Two bare copper bars carry a drone's lift current, up to 310 A at 59 V, and nobody working nearby may touch them or drop a spanner across them. They sit on an insulating holder, 112 by 36, on an upright frame. Measured from the holder's centre and from the frame, seven bolts stand at x = ±14 and ±46, y = ±7 (the place at x = -14, y = -7 is empty), with heads up to 18 high; cables up to 8 thick leave from their lugs, which end at y = ±23, straight up and down, their tops 20 from the frame. A rib between the bars ends 22 from the frame and takes two tapping screws of 2.9 at x = 0, y = ±7. There are 35 of free depth, 31 above the centre and 35 below it. We need 40 a year.

A shallow box with many openings, 40 times a year, is a print: nylon insulates and needs no tool.

The cover is 120 by 56 outside, with walls of 2, so it encloses the 112 by 36 holder with room for the cable lugs. Its roof rests on the rib at 22 and ends at 24. That leaves 4 over the bolt heads and 2 over the cables. The rim stops 0.5 short of the frame, so the cover always seats on the rib and not on its edge.

Seven slots in the long walls, one in line with each bolt, let the cables out. They are open toward the frame, so the cover goes on after the wiring is done. Six are 10 wide and pass an 8 mm cable. That width stops a 12 mm test finger, but not its tapered tip, nor a slim finger. At the place without a bolt no cable would fill a slot, and the bar would lie open 14 behind the wall's outer face, so the lower wall is closed at x = -14. At x = 14 in that wall the lead is only 4 thick and would give way to a finger, so the slot there is 6 wide, which lets a fingertip in by about 10 and no further. In the wider slots the cable leaves room for a finger only on the frame's side, where the holder's edge stops it 10 behind the outer face.

The lugs end only 5 behind that face, within a fingertip's reach. The wiring's designer is therefore asked for a heat-shrink sleeve over the whole barrel of each lug, to 13 behind the face. At less than 1 thick it still fits the slots and under the roof. Without these sleeves the cover doesn't keep fingers off.

Two 3.4 holes take the screws into the rib, which lies between the bars.

CAD program (build123d, mm):

```python
"""Bus cover. Keeps tools and, with sleeves on the lugs, fingers off the bars; the cables leave by its slots."""

from build123d import *

CLEAR = {3: 3.4, 4: 4.5, 5: 5.5, 6: 6.6}
BUS_AT = (30, 158)
BUS_STUDS = (16, 7)
BUS_COVER = (120, 56, 24)
BUS_WALL = 2
BUS_SLOTS = (10, 10, 10, 6, 10, 10, 10)  # widths, in the order of the studs; the last place has no bolt, and so no slot
CUT = Mode.SUBTRACT


def bus_screws(*xs):
    return [(x, way * BUS_STUDS[1]) for x in xs for way in (1, -1)]


def bus_studs():
    """Outer and inner stud of the upper row, then of the lower; the port bar (plus) first."""
    return [(hand * (BUS_AT[0] + x), y) for hand in (1, -1) for y in (BUS_STUDS[1], -BUS_STUDS[1]) for x in (BUS_STUDS[0], -BUS_STUDS[0])]


width, height, depth = BUS_COVER
with BuildPart() as cover:
    with BuildSketch(Plane.XY.offset(0.5)):
        RectangleRounded(width, height, 4)
    extrude(amount=depth - 0.5)
    with BuildSketch():
        RectangleRounded(width - 2 * BUS_WALL, height - 2 * BUS_WALL, 2)
        for (x, y), slot in zip(bus_studs(), BUS_SLOTS):
            with Locations((x, height / 2 if y > 0 else -height / 2)):
                Rectangle(slot, 4 * BUS_WALL)
    extrude(amount=depth - BUS_WALL, mode=CUT)
    with Locations(*bus_screws(0)):
        Hole(CLEAR[3] / 2)

result = cover.part
```
